- A cable bundle, 18 mm thick and greased, rolls to and fro on the cast floor of a robot's base. This part keeps it from rubbing on the iron.
- Datum: the robot's vertical axis; angles count from the direction of the connector box.
- The floor is a ring between a column of 79 mm radius and a wall of 132 mm radius. Both have 5 mm fillets at the floor.
- The bundle's centre runs at 120 mm radius, from a clip at 50° round to about 285°.
- The clip is 12 mm wide along the bundle. An earth screw with a 10 mm washer stands at −32°, on 104 mm radius.
- Yearly need: 300.

A flat ring segment does this job, laser-cut from 1 mm PET sheet and glued down. PET slides well against greased wire insulation and doesn't swell in oil.

The radii come from the fillets. The column's fillet ends at 84 mm and the wall's at 127 mm, so the liner runs from 85 to 126 mm and lies flat. The bundle's contact line at 120 mm is on it.

The segment starts at 57°, just past the cable clip, whose edge reaches about 53°. It ends at −38°, which leaves some 6 mm to the earth screw's washer. That makes 265° of track, enough for the bundle's whole travel. The part has no holes, because a screw head in the track would wear the wires.

The model, in CadQuery:

```python
"""Floor liner."""

import cadquery as cq

CHAMBER_R = 132
COLUMN_R = 79  # carries the J1 reducer
FLOOR_CLIP_ANGLE = 50
LINER = 1
LINER_GAP = 38
inner = COLUMN_R + 6
outer = CHAMBER_R - 6
high = LINER
start = FLOOR_CLIP_ANGLE + 7

result = (
    cq.Workplane("XZ")
    .moveTo((inner + outer) / 2, high / 2)
    .rect(outer - inner, high)
    .revolve(360 - LINER_GAP - start, (0, 0, 0), (0, 1, 0))
    .rotate((0, 0, 0), (0, 0, 1), start)
)
```
